A hydraulic cylinder balances a robot's arm. Its fixed end swings on a pin, and this is the eye between the two.

Datum: pin axis.
- Pin: 50 mm, with 50 mm of free length between its end faces.
- Bush on the pin: 55 mm outside, 40 mm long, greased. A grease seal, 58 mm outside and 4 mm wide, closes each end.
- Cylinder: an M36 x 2 stud points at the pin. Its tip is 44 mm from the axis and its thread runs to 85 mm. An 18 mm lock nut must fit on the same thread.
- Pull: 41 kN at rest, up to 62 kN in fast strokes, 71 kN if the relief disc opens. The bush's friction adds up to 100 Nm of bending, reversing with each stroke.
- Slurry splashes on it. It is greased from outside.

40 per year.

The stud and the bush lie close together, and that governs the shape. The eye ends 66 mm from the pin, which leaves 19 mm of thread for the lock nut and gives 22 mm of engagement.

I mill it from flat S355 bar, 48 mm thick: the 40 mm bush plus a seal on each side, with 1 mm free at each end of the pin. The head is 116 mm across. Beside the bush it has 2 x 30.5 x 48 = 2,900 mm², so 71 kN makes 24 MPa. The shank is 80 mm wide, and 12 mm fillets join it to the head.

A drill for M36 would leave a deep cone that comes too near the bush. The thread's core is milled flat-bottomed instead, and ends 9.5 mm short of the bush's bore.

An M8 x 1 hole, at an angle on the side away from the stud, takes a grease nipple and leads straight to the bush.

The model, in FreeCAD:

```python
"""Tail eye."""

import math
import FreeCAD as App
import Part
from FreeCAD import Vector


def polar(r, angle, about=(0, 0)):
    return about[0] + r * math.cos(math.radians(angle)), about[1] + r * math.sin(math.radians(angle))


LEAD = 0.5
BUSH_D = 55
TAIL_EYE_D = 116
EYE_WIDE = 48
EYE_LONG = 70
EYE_WIPER = (50, 58, 4)
X, Z = Vector(1, 0, 0), Vector(0, 0, 1)


def rod(d, depth, at, way):
    """A cylinder sunk to depth from a face at a point that looks along way."""
    return Part.makeCylinder(d / 2, depth, at, -way)


def seat(d, depth, at, way):
    """A round seat with a lead-in."""
    lead = Part.makeCone(d / 2 + LEAD, d / 2, LEAD, at, -way)
    return rod(d, depth - LEAD, at - way * LEAD, way).fuse(lead)


EYE_STUD = 26
CAP_M = 36
STUD_TIP, TAIL_EYE_LONG = EYE_LONG - EYE_STUD, 66  # from the pin


def eye_thread(long):
    """The end of an eye's shank, and the depth of the thread in it."""
    return Vector(long, 0, EYE_WIDE / 2), long - STUD_TIP + 3


d = TAIL_EYE_D
shank = 80
long = TAIL_EYE_LONG
m = CAP_M
pitch = 2

end, deep = eye_thread(long)
eye = Part.makeCylinder(d / 2, EYE_WIDE)
eye = eye.fuse(Part.makeBox(long, shank, EYE_WIDE, Vector(0, -shank / 2, 0))).removeSplitter()
necks = [e for e in eye.Edges if e.BoundBox.ZLength > EYE_WIDE / 2 and 10 < e.CenterOfMass.x < d / 2]
eye = eye.makeFillet(12, necks)

top = Vector(0, 0, EYE_WIDE)
eye = eye.cut(rod(BUSH_D, EYE_WIDE, top, Z))
for at, way in ((top, Z), (Vector(0, 0, 0), -Z)):
    eye = eye.cut(seat(*EYE_WIPER[1:], at, way))

eye = eye.cut(rod(m, deep, end, X))
eye = eye.cut(rod(m - pitch, deep + 2 * pitch, end, X))  # the thread's core is milled, so that no drill's point reaches the bush

nipple = Vector(*polar(d / 2, 120), EYE_WIDE / 2)
eye = eye.cut(rod(8, (d - BUSH_D) / 2 + 1, nipple, Vector(*polar(1, 120), 0)))

result = eye
Part.show(result)
```
